- Joins a robot's square column cover to the top of its base.
- Datum: the column's axis, with the base skin's top at z = 0. The skin is 2.5 mm thick, in two halves, and lies on a steel deck.
- The deck has M4 threads at x = ±121, y = ±85, under 5 mm holes in the skin. With the fasteners out, each half must slide away along x under this part.
- The column cover is a tube 208 mm square inside, 214 mm outside, with 5 mm inner corners. It weighs about 1.3 kg.
- A 186 mm square cover comes down inside, to 5.5 mm above the skin.
- Two scanners stand on the base beyond y = ±195.
- A 50 N push, 490 mm up, must not loosen it.
- Visible, white. 30 a year.

The push makes 50 × 0.49 = 24.5 N·m. Taken across the 170 mm between the screw rows, two screws share it at about 72 N each, which is light work for a plastic flange. So this is a print in white PETG, with no tool to pay for.

The flange is 262 x 226 mm and 4 mm thick. It is long in x because the screws sit there, 14 mm outside the column cover, where a key reaches them. In y it stands only 6 mm proud, far from the scanners. Its underside is flat, so it clamps both halves of the skin to the deck and lets them slide out once the screws are gone. The holes are 4.8 mm, for M4 with some play.

A spigot 207.7 mm square rises 14 mm above the flange for the column cover to be glued on. Its 3 mm wall leaves 201.7 mm inside, about 8 mm clear of the moving cover on each side.

Printed on its flange, it needs no supports.

CAD program (CadQuery, mm):

```python
"""Plinth."""

import cadquery as cq

PLINTH_L, PLINTH_W, PLINTH_T, PLINTH_H = 262, 226, 4, 18
PLINTH_SCREWS = [(x, y) for x in (-121, 121) for y in (-85, 85)]
LOW_W = 214
SLEEVE_T = 3
SLEEVE_R = 8
WALL = 3
PRINT_GAP = 0.3


def square(width, radius):
    return cq.Sketch().rect(width, width).vertices().fillet(radius)


inside = LOW_W - 2 * SLEEVE_T - PRINT_GAP
plate = (
    cq.Workplane("XY")
    .rect(PLINTH_L, PLINTH_W)
    .extrude(PLINTH_T)
    .edges("|Z")
    .fillet(14)
)
rim = cq.Workplane("XY").placeSketch(square(inside, SLEEVE_R - SLEEVE_T)).extrude(PLINTH_H)
opening = cq.Workplane("XY").placeSketch(square(inside - 2 * WALL, 3)).extrude(PLINTH_H)
screws = cq.Workplane("XY").pushPoints(PLINTH_SCREWS).circle(4.8 / 2).extrude(PLINTH_T)

result = plate.union(rim).cut(opening).cut(screws)
```
